A fine-thread set screw presses on the end of a piezo column, and its ball must not touch the ceramic. Design the piece between them.

The column's end is flat and 7 mm square; the piece is bonded to its middle. The screw is M5 with a 3 mm ball that stands 1.1 mm out of its end. From the column's end to the plate that carries the screw there are 2.5 mm at the tightest place. The force is up to 400 N in service and 600 N if the screw is overdriven. The column must be free to lean a little on the ball.

It must also not turn with the screw. Its far end is a 6 mm half ball in a 118° cone, which has to grip harder than your piece does. Dry air, 800 a year.

A 7 mm disc covers as much of the column's end as a round piece can without overhanging it, and spreads 400 N to about 10 MPa. At 2 mm thick it stays 0.5 mm clear of the plate.

The ball sits in a 120° cone, 4 mm across at the mouth, which centres it and still lets the column lean. The cone takes in 0.92 mm of the ball, so the end of the screw stays 0.18 mm off the pad. Under the cone's point 0.85 mm of metal remains.

The ball touches on a circle 1.5 mm across. The half ball at the far end touches on 3.1 mm, so it resists turning about twice as well and the column stays put.

The ball's narrow contact needs a hard seat, so the pad is 420 stainless, turned from bar, hardened, and lapped on the bonded face.

The model, in CadQuery:

```python
"""Pressure pad."""

from math import radians, tan
import cadquery as cq

PAD_D, PAD_T, CUP_D, CUP_ANGLE = 7, 2, 4, 30
CUP_DEPTH = CUP_D / 2 * tan(radians(CUP_ANGLE))

result = (
    cq.Workplane("XZ")
    .polyline([
        (0, 0),
        (PAD_D / 2, 0),
        (PAD_D / 2, PAD_T),
        (CUP_D / 2, PAD_T),
        (0, PAD_T - CUP_DEPTH),
    ])
    .close()
    .revolve(360, (0, 0, 0), (0, 1, 0))
)
```
